Six of these hold a robot's load deck at a fixed height over the plate that carries it.
- Below: a 4 mm aluminium plate with a 6.0 mm reamed hole for each. Nothing may show beneath it.
- Above: a 3 mm deck, its underside 5 mm over that plate, with a hole for a countersunk M3 x 10 screw.
- The deck is taken off for service, and then the part must stay in the lower plate and not turn with the screw.
- Load on one: 61 N down, and about 7 N up when the robot is lifted by its deck.
- 120 a year.

The screw needs more thread than a thin plate offers, and the post must stay put when the screw turns. So it is a threaded spacer pressed into the lower plate.

The spigot is 6.04 mm for a 6.0 mm hole. The 0.04 mm of grip holds it against turning and against the 7 N pull. It is 3.5 mm long and ends 0.5 mm inside the plate, with a chamfer to start the press.

Above it a 10 mm collar, 5 mm high, sets the deck's height and carries the 61 N on its shoulder. The M3 thread runs right through, 8.5 mm, and the screw reaches 7 mm into it.

Free-cutting brass turns and threads quickly from bar, which suits 120 small pieces a year.

The part in CadQuery (millimetres):

```python
"""Deck post."""

import cadquery as cq

DECK_T = 3
DECK_TOP = 120
DECK_Z = DECK_TOP - DECK_T
PLATE_T = 4
CARRIER_Z = 108
CARRIER_TOP = CARRIER_Z + PLATE_T
DECK_POST_D, DECK_POST_SPIGOT, DECK_POST_H = 10, 6, DECK_Z - CARRIER_TOP

post = (
    cq.Workplane("XY", origin=(0, 0, 0.5 - PLATE_T))
    .circle((DECK_POST_SPIGOT + 0.04) / 2)
    .extrude(PLATE_T - 0.5)
    .faces("<Z")
    .edges()
    .chamfer(0.4)
    .faces(">Z")
    .workplane()
    .circle(DECK_POST_D / 2)
    .extrude(DECK_POST_H)
    .faces(">Z")
    .workplane()
    .hole(3)  # M3 through
)

result = post
```
